This piece closes one end of a sliding seal on the printer's oven and keeps the seal's two lips from creeping out as a blade runs to and fro between them. At one end a technician takes it off to draw out worn lips, so it must come away with ordinary tools.

The lips meet on a seam and lie between two stainless ribs, 8 mm square, on the oven's rear wall. The ribs occupy 13 to 21 mm on each side of the seam. Each has an M3 thread in its end face, 17 mm from the seam and 4 mm off the wall, and all ends are flush. The wall runs on 1.5 mm past them. The blade turns back 19.5 mm before the ribs' ends.

Each lip's spring pushes with 33 N. If all of that bore on the blade, with a friction of 0.2, which is high for PTFE, the drag would be 2 × 33 × 0.2 = 13 N. Temperature: up to about 175 °C. We need 3,000 a year.

Since the blade never gets nearer than 19.5 mm, one flat plate can bridge the seam from rib to rib. It stops both lips and covers the seam's open end.

The plate is 42 × 7.5 mm, laser-cut from 1.5 mm 304 sheet and passivated. It reaches the outer faces of both ribs. At 7.5 mm it is 0.5 mm narrower than the ribs, which keeps it 0.25 mm off the wall beside it, so it seats on the ribs' ends.

Two 3.4 mm holes, 34 mm apart, take M3 screws; undoing them frees the lips. The corners are R1.

Thickness is not critical. Each lip pushes with 6.6 N about 12 mm from its screw, and 6.6 × 12 / (7.5 × 1.5² / 6) = 28 MPa, far below the steel's yield point of about 130 MPa at 175 °C. Stainless steel needs no paint at this heat.

The part in FreeCAD (millimetres):

```python
"""Lip stop. x = 0 is the seam, y = 0 lies 4 mm off the wall, and z = 0 is the face on the ribs' ends."""

import FreeCAD as App
import Part
from FreeCAD import Vector

PANEL_T = 1.5
GAP = 0.5  # the plate is this much narrower than the ribs
LIP_T = 8
LIP_FACING_T = 0.5
LIP_W = 8
LIP_CARRIER_T = 1.5
LIP_SPRING_H = 3
LIP_ROOM = LIP_FACING_T + LIP_W + LIP_CARRIER_T + LIP_SPRING_H
RIB_X = (LIP_ROOM, LIP_ROOM + 8)
RIB_H = LIP_T


def mid(span):
    return sum(span) / 2


CLEARANCE = {2: 2.4, 3: 3.4, 4: 4.5}

length = 2 * RIB_X[1]
width = RIB_H - GAP
plate = Part.makeBox(length, width, PANEL_T, Vector(-length / 2, -width / 2, 0))
corners = [e for e in plate.Edges if e.BoundBox.ZLength > PANEL_T / 2]
plate = plate.makeFillet(1, corners)
for x in (-mid(RIB_X), mid(RIB_X)):
    plate = plate.cut(Part.makeCylinder(CLEARANCE[3] / 2, PANEL_T + 2, Vector(x, 0, -1)))

result = plate
Part.show(result)
```
